A dry scroll pump compresses gas between spiral walls, and a seal in each wall's edge must close the gap to the plate opposite. Positions are from the spiral's middle.

- The groove is 2 mm wide. Its centre line starts at x = 39.5 mm and opens anticlockwise in half circles: upper ones about x = -4.5 mm with radii of 44, 62, 80 and 98 mm, lower ones about x = +4.5 mm with radii of 53, 71 and 89 mm. Seen from the plate opposite, half of the walls have this groove and half its mirror image.
- The groove's floor is 3 mm from the plate opposite; the wall's edge is 0.2 mm from it.
- Under the seal lies a self-adhesive foam strip, 1.5 mm thick, which should be squeezed by a third.
- The plate is hard-anodised aluminium. It slides in circles of 5 mm radius at 1,440 rpm.
- No oil or grease; up to 55 °C.
- Replaced yearly.
- 480 a year for new pumps.

The seal rubs dry at 2π × 24 × 0.005 = 0.75 m/s, so it is made of filled PTFE slideway liner. The back is etched, because plain PTFE wouldn't hold the foam's adhesive. Turned over, the same spiral fits the mirrored groove, but the etched face must still lie on the foam. So 240 seals a year are milled with the sheet's etched face down, and 240 with it up.

Its height follows from the groove. Foam squeezed by a third takes 1 mm of the 3 mm, which leaves 2 mm for the seal. It then stands 0.2 mm out of the wall and touches the plate. As it wears, the foam expands and keeps it there.

At 1.9 mm wide, it has 0.05 mm to each side of the groove. It can move up and down, yet little gas leaks past it.

The seal is milled from sheet as a finished spiral of seven half circles, 1.56 m along its centre line, with round ends. Cut to this shape, it lies in the groove without being bent. A straight strip would press against the groove's side and resist the foam. The outline needs no mould, which suits 480 pieces a year.

The part in CadQuery (millimetres):

```python
"""Tip seal."""

import cadquery as cq

WRAP_PITCH = 18
WRAP_FIRST_R = 44
WRAP_HALF_TURNS = 7
TIP_SEAL_W = 1.9
TIP_SEAL_H = 2


def spiral(width):
    """The outline of a wrap: half circles about two centres, opening anticlockwise, with round ends."""
    shift = WRAP_PITCH / 4
    radii = [WRAP_FIRST_R + k * WRAP_PITCH / 2 for k in range(WRAP_HALF_TURNS)]
    # centre, radius and side (1 above, -1 below the x axis) of each half turn
    turns = [(shift, r, -1) if k % 2 else (-shift, r, 1) for k, r in enumerate(radii)]
    first_x = radii[0] - shift
    last_x = -radii[-1] - shift

    # inner flank, outwards
    outline = cq.Workplane("XY").moveTo(first_x - width / 2, 0)
    for x, radius, side in turns:
        r = radius - width / 2
        outline = outline.threePointArc((x, side * r), (x - side * r, 0))
    outline = outline.threePointArc((last_x, -width / 2), (last_x - width / 2, 0))

    # outer flank, back inwards
    for x, radius, side in reversed(turns):
        r = radius + width / 2
        outline = outline.threePointArc((x, side * r), (x + side * r, 0))
    return outline.threePointArc((first_x, -width / 2), (first_x - width / 2, 0)).close()


result = spiral(TIP_SEAL_W).extrude(TIP_SEAL_H)
```
